- Three of these roll between a sun and a fixed ring and push a carrier round: 4,500 a year.
- Sun: 24 teeth. Ring: 96 internal teeth. Both module 0.8, 20 degrees, on one axis, which is the datum. The planet's centre lies 24 mm from it.
- Pin: 11.5 mm, hardened and ground.
- Between pin and gear: twelve loose needle rollers, 4 x 23.8, as a full row with 0.01 play.
- Endwise: a carrier window 26.3 long, with a 1 mm hardened washer at each end. End play 0.1 to 0.5.
- Peak load 4.3 kN on the pin, half from each mesh, reversing.
- Turns on its pin at up to about 3,500 rpm, in grease, to 90 °C.

Sun and ring leave one tooth count: (96 - 24)/2 = 36. The pitch circle is 28.8 and the tips 30.4.

The bore is itself the needles' outer raceway: 11.5 + 2 × 4 + 0.01 = 19.51. A separate outer ring would thin the rim. Without one, 3.6 mm of steel remains under the tooth roots, about two tooth heights.

Raceway and flanks both need a hard surface over a tough core, so the gear is 20MnCr5, turned from bar, hobbed and case-hardened. Bore and faces are ground first, then the flanks from the bore, which helps the three planets share the load.

At 24 wide, the gear leaves 26.3 - 2 - 24 = 0.3 of end play, and the 23.8 needles stay inside its faces. Each tooth is 0.016 thin for backlash. The bore's edges are chamfered 0.3 and the tips 0.5.

CAD program (build123d, mm):

```python
"""Planet gear, drawn about its own axis, z, from one end face; the axis of sun and ring lies 24 mm to the side."""

import math
from build123d import *

EDGE, FINE_EDGE = 0.5, 0.3  # edge breaks
NEEDLE_D = 4
MODULE, PRESSURE_ANGLE = 0.8, 20
PLANET_TEETH = 36
THINNING = 0.016  # of every tooth: with the needles' play, 0.1 degrees of backlash at the output
PLANET_W = 24
PIN_D = 11.5
NEEDLE_PLAY = 0.01
PLANET_BORE_D = PIN_D + 2 * NEEDLE_D + NEEDLE_PLAY  # outer raceway
PLANET_D = MODULE * (PLANET_TEETH + 2)
PLANET_OUTSIDE = [(PLANET_D, 0, EDGE), (PLANET_D, PLANET_W, EDGE)]
PLANET_BORE = [(PLANET_BORE_D, 0, FINE_EDGE), (PLANET_BORE_D, PLANET_W, FINE_EDGE)]


def polar(radius, angle):
    return radius * math.cos(math.radians(angle)), radius * math.sin(math.radians(angle))


def half_section(outside, bore=None):
    """The face between two turned outlines, with their chamfers and radii."""
    corners = outside + (bore or [(0, outside[0][1]), (0, outside[-1][1])])[::-1]
    with BuildSketch(Plane.XZ) as section:
        Polygon(*[(d / 2, z) for d, z, *_ in corners], align=None)
        for d, z, size in (c for c in corners if len(c) == 3):
            corner = section.vertices().sort_by_distance((d / 2, z, 0))[0]
            chamfer(corner, size) if size > 0 else fillet(corner, -size)
    return section.sketch


def flank(teeth, low, high, thinning):
    """An involute from radius low to high, as (radius, degrees from the tooth's middle)."""
    pressure = math.radians(PRESSURE_ANGLE)
    base = MODULE * teeth / 2 * math.cos(pressure)
    at_base = (math.pi / 2 - thinning / MODULE) / teeth + math.tan(pressure) - pressure
    radii = [low + (high - low) * k / 5 for k in range(6)]
    leans = [math.acos(min(1, base / r)) for r in radii]
    return [(r, math.degrees(at_base - math.tan(lean) + lean)) for r, lean in zip(radii, leans)]


def gear_outline(teeth, thinning=THINNING):
    """Teeth 1.25 modules each side of the pitch circle, rounded at both ends; the blank trims the tips."""
    pitch, step = MODULE * teeth / 2, 360 / teeth
    side = flank(teeth, pitch - 1.1 * MODULE, pitch + 1.1 * MODULE, thinning)
    with BuildSketch() as outline:
        with BuildLine():
            for middle in (k * step for k in range(teeth)):
                rise = Spline([polar(r, middle - a) for r, a in side])
                fall = Spline([polar(r, middle + a) for r, a in reversed(side)])
                ThreePointArc(rise @ 1, polar(pitch + 1.25 * MODULE, middle), fall @ 0)
                ThreePointArc(fall @ 1, polar(pitch - 1.25 * MODULE, middle + step / 2), polar(side[0][0], middle + step - side[0][1]))
        make_face()
    return outline.sketch


with BuildPart() as planet:
    revolve(half_section(PLANET_OUTSIDE, PLANET_BORE))
    extrude(gear_outline(PLANET_TEETH), PLANET_W, mode=Mode.INTERSECT)

result = planet.part
```
